- Fixes a blower wheel to a motor shaft. Distances run forward from the shaft's shoulder.
- Shaft: 24 mm in diameter, 50 mm long, 1 mm end chamfer; the shoulder is only 25 mm. Key 8 × 7 × 40 mm, from 5 to 45 mm, standing 3 mm proud.
- Shaft end: M8 centre hole, plain for its first 6 mm. The bolt is M8 × 40 with 10 mm of washers, the larger 46 mm in diameter, tightened to 15 kN.
- Wheel disc: 3 mm steel, 50 mm bore, back face at 54 mm, to be joined permanently.
- Casing wall: 66 mm hole, from 6 to 9 mm. No contact.
- Torque: 23 N·m at starting; 1,420 rpm.
- The wheel must run true, and must come off forward with a puller after years in damp air.
- 400 a year.

The first question is what the end bolt pulls against. The shoulder offers a 0.5 mm ledge, too little for 15 kN. So the 24 mm bore stops after 47 mm at a 12 mm web with an 18 mm hole, and the web bears on the shaft's end. Less chamfer and keyway, that face is about 110 mm², at 136 MPa. The hub's rear end stays 3 mm off the shoulder, and the bolt keeps 12 mm of thread in the shaft.

The body is 60 mm in diameter, 3 mm clear of the casing wall. A 49.95 mm nose centres the disc, which rests on the step behind it.

The key bears on 32 × 3 mm: 23 / 0.012 / 96 = 20 MPa. Its keyway runs right through so that it can be broached. Two M6 holes, 37 mm apart in the front face, take a puller.

Mild steel turns and welds well. Stock stays in the bore until the disc is welded on; then it is bored true to the wheel's rim.

The part in CadQuery (millimetres):

```python
"""Hub. Built from its rear face."""

import cadquery as cq

DISC_T = 3
DISC_Y = 102
DISH = [(38, 0), (46, 5), (115, 9), (122, 13)]  # radius and depth of each turn of the raised centre
HUB_Y = 84
HUB_D, HUB_BORE_L = 60, 47
HUB_WEB, WEB_BORE = 12, 18  # the web is clamped on the shaft's end face, and the hub stays off the shoulder
HUB_L = HUB_WEB + HUB_BORE_L
DISC_BORE = 50
HUB_NOSE_D = DISC_BORE - 0.05
HUB_NOSE_L = DISC_Y - DISH[-1][1] + DISC_T - HUB_Y
HUB_CHAMFER = 1
PULLER_D, PULLER_PITCH = 6, 37
PULLER_DEPTH, PULLER_TAP_D, PULLER_DRILL_DEPTH = 12, 5, 17
SHAFT_D = 24
KEY_W = 8
KEYWAY_DEPTH = 3.3

hub = (
    cq.Workplane("XY")
    .circle(HUB_D / 2)
    .extrude(HUB_L - HUB_NOSE_L)
    .faces(">Z")
    .workplane()
    .circle(HUB_NOSE_D / 2)
    .extrude(HUB_NOSE_L)
    .faces(">Z")
    .edges()
    .chamfer(HUB_CHAMFER)
    .faces("<Z")
    .workplane()
    .cboreHole(WEB_BORE, SHAFT_D, HUB_BORE_L)  # H7 for the IEC 90L shaft end
    .faces("<Z")
    .edges()
    .chamfer(HUB_CHAMFER)
)

keyway = (
    cq.Workplane("XY")
    .rect(SHAFT_D / 2 + KEYWAY_DEPTH, KEY_W, centered=(False, True))  # DIN 6885 keyway
    .extrude(HUB_L)
)
hub = hub.cut(keyway)

hub = (
    hub.faces(">Z")
    .workplane(origin=(0, 0, HUB_L))
    .pushPoints([(0, -PULLER_PITCH / 2), (0, PULLER_PITCH / 2)])
    .cboreHole(PULLER_TAP_D, PULLER_D, PULLER_DEPTH, PULLER_DRILL_DEPTH)
)

result = hub
```
